- A small plate for one line of marking on top of an industrial motor.
- It lies on a flat, painted steel skin 3 mm thick.
- Datum: midpoint between its two fixing points. These are 2 mm holes in the skin, 32 mm either side along the shaft, for grooved drive studs 2 x 3 with heads 3.6 mm across.
- The skin ends 39 mm from the datum along the shaft. Another plate's edge lies 16.5 mm to one side.
- Oil mist, coolant and wiping; the marking has to stay readable for the motor's life.
- No load. 1,000 a year.

The plate needs to stay flat and legible under coolant, so it is 5052 aluminium, which does not rust, laser cut from 0.8 mm sheet. The thin sheet leaves 2.2 mm of the 3 mm stud to grip in the skin.

The metal alone does not keep the marking readable: printed ink would wear off with coolant and wiping. The line is therefore engraved 0.2 mm deep, between the stud heads, before the plate is fitted; that leaves 0.6 mm of sheet beneath it. Its letters are 6 mm high, in strokes 1 mm wide. The brief does not give the wording, so the program cuts M1 as a sample, 10 mm long. The order's own line takes its place, and has 60.4 mm between the heads.

It measures 74 x 14 mm. The length leaves 2 mm to the end of the skin, and the width leaves 9.5 mm to the neighbouring plate. Holes of 2.4 mm give the 2 mm studs some play for position, while their heads still cover the edge by 0.6 mm. From each hole to the plate's end there is 3.8 mm of metal. Corners of radius 1.5 do not catch a cleaning rag.

CAD program (CadQuery, mm):

```python
"""Tag plate."""

import cadquery as cq

PLATE_LENGTH = 74
PLATE_SHEET = 0.8
RIVET_HOLE = 2.4
TAG_WIDTH = 14
TAG_HOLES = [(32, 0), (-32, 0)]
ENGRAVING = 0.2  # deep, so that wiping does not wear the line away
MARKING = [  # the outlines of M and 1, a sample for the order's own line
    [(-5, -3), (-4, -3), (-4, 1.2), (-2, -1.8), (0, 1.2), (0, -3), (1, -3), (1, 3), (0, 3), (-2, 0), (-4, 3), (-5, 3)],
    [(4, -3), (5, -3), (5, 3), (4, 3), (2.5, 2), (2.5, 0.8), (4, 1.8)],
]

piece = (
    cq.Workplane("XY")
    .box(PLATE_LENGTH, TAG_WIDTH, PLATE_SHEET, centered=(True, True, False))
    .edges("|Z")
    .fillet(1.5)
    .faces(">Z")
    .workplane(origin=(0, 0, PLATE_SHEET))
    .pushPoints(TAG_HOLES)
    .hole(RIVET_HOLE)
)

for letter in MARKING:
    piece = piece.cut(
        cq.Workplane("XY", origin=(0, 0, PLATE_SHEET)).polyline(letter).close().extrude(-ENGRAVING)
    )

result = piece
```
